Welding current of 300 A reaches a brass collector that sits on a turntable's steel spindle. This part keeps the current out of the spindle, and also centres the collector on it.

The spindle's head is a disc 72 mm across and 12 mm thick, with a 22 mm gas passage that must stay open. Four M8 screws on a 58 mm circle clamp the collector down, about 15 kN each. They run in insulating bushes of 10.8 mm, which reach 2 mm below the collector's seat. The collector is 82 mm outside and needs at least 2.5 mm of wall around your part.

The joint carries 1.96 kN straight down, or a tipping moment of 181 N m with the table upright. Metal dust is about. We build 600 a year.

A flat washer would insulate the face but leave the collector uncentred and its rim close to the spindle. A cap does both jobs. Its skirt is 2 mm thick and runs 1 mm past the head's lower edge. The outside is 75.97 mm, which leaves the collector 3 mm of wall.

The floor is 3 mm thick, so the bushes reach 2 mm into its four 11 mm holes and the screws stay covered where they pass the live brass. The clamped area is about 3,100 mm². The screws press it with 60 kN / 3,100 mm² = 19 MPa, and tipping adds about 6 MPa at the edge. Phenolic laminate carries that in compression.

It is turned from rod. Both fits and the inner floor are cut in one chucking, so the collector runs true to the spindle.

The part in CadQuery (millimetres):

```python
"""Spindle insulator."""

import cadquery as cq

HUB_END = 56
SPINDLE_PLAY = 0.03
SPINDLE_BORE = 22
SPINDLE_HEAD, SPINDLE_TOP = 72, HUB_END + 12
COLLECTOR_Z = HUB_END - 1
COLLECTOR_PCD = 58
LINER_D, LINER_TOP = SPINDLE_HEAD + 4, SPINDLE_TOP + 3
SLEEVE_D = 11


def section(*points):
    """Half the section of a round piece, as (diameter, height)."""
    return cq.Workplane("XZ").polyline([(d / 2, z) for d, z in points]).close()


LINER_FIT = LINER_D - SPINDLE_PLAY


def make_spindle_insulator():
    """A cap over the spindle's head; it also centres the collector."""
    return (
        section(
            (SPINDLE_HEAD + 1, COLLECTOR_Z),
            (LINER_FIT, COLLECTOR_Z),
            (LINER_FIT, LINER_TOP - 0.8),
            (LINER_FIT - 1.6, LINER_TOP),
            (SPINDLE_BORE, LINER_TOP),
            (SPINDLE_BORE, SPINDLE_TOP),
            (SPINDLE_HEAD, SPINDLE_TOP),
            (SPINDLE_HEAD, COLLECTOR_Z + 0.5),
        )
        .revolve(360, (0, 0, 0), (0, 1, 0))
        .faces(">Z")
        .workplane(origin=(0, 0, 0))
        .polarArray(COLLECTOR_PCD / 2, 45, 360, 4)
        .hole(SLEEVE_D)
    )


result = make_spindle_insulator()
```
